- A spindle barrel of 169.5 mm diameter moves 120 mm up and down through the roof of a wet grinding chamber. A rubber wiper seals it; this part holds the wiper down on the roof.
- Datum: the roof's upper face, on the barrel's axis.
- Roof: 2 mm sheet with a 180 mm hole. Four M4 nuts sit in it on a 204 mm circle, at 45° to the machine's axes.
- Wiper: 3 mm thick, 220 mm outside. Its lip rubs on the barrel and must be free to bend upward as the barrel rises.
- Room: at the end of its stroke the spindle's holder comes down to 13 mm above the roof, and 2 mm lower against its buffer. Screw heads must clear it.
- Spray and slurry below, daily hosing.
- Quantity: 50 a year.

Height is the tightest limit here. At the buffer, the holder leaves 11 mm above the roof, and the rubber takes 3 mm of it. A flat ring of 2 mm with button heads of 2.2 mm brings the stack to 7.2 mm, which leaves 3.8 mm.

- **Bore 184 mm:** it stands 7.25 mm clear of the barrel. The 3 mm rubber can turn up in that gap without being pinched when the barrel rises.
- **Outside 220 mm:** the same as the wiper's, so the band of rubber round the screws is pressed over its full width.
- **Four 4.5 mm holes on 204 mm:** they match the nuts in the roof. The ring spreads the screws' force over the 144 mm between neighbouring holes, where bare heads would let the rubber lift.

I cut it by laser from 304 sheet and passivate it, as slurry and wash water reach it. It needs no bend and no machining.

The part in FreeCAD (millimetres):

```python
"""Wiper ring."""

import math
import FreeCAD as App
import Part
from FreeCAD import Vector


def polar(r, angle, z=0):
    return Vector(r * math.cos(math.radians(angle)), r * math.sin(math.radians(angle)), z)


def circle_of(count, d, z, start=0):
    return [polar(d / 2, start + k * 360 / count, z) for k in range(count)]


CLEARANCE = {3: 3.4, 4: 4.5, 5: 5.5, 6: 6.6, 8: 9, 10: 11, 16: 17.5}
BARREL_D = 170
WET_T = 2
WIPER_D, WIPER_T = 220, 3
WIPER_SCREWS = circle_of(4, 204, -WET_T, 45)


def sleeve(bore, d, zs):
    base, height = Vector(0, 0, zs[0]), zs[1] - zs[0]
    return Part.makeCylinder(d / 2, height, base).cut(Part.makeCylinder(bore / 2, height, base))


def clear(shape, points, d, grip):
    """Clearance holes."""
    return shape.cut([Part.makeCylinder(CLEARANCE[d] / 2, grip, p) for p in points])


ring = sleeve(BARREL_D + 14, WIPER_D, (WIPER_T, WIPER_T + WET_T))
ring = clear(ring, WIPER_SCREWS, 4, WIPER_T + 2 * WET_T)

result = ring
Part.show(result)
```
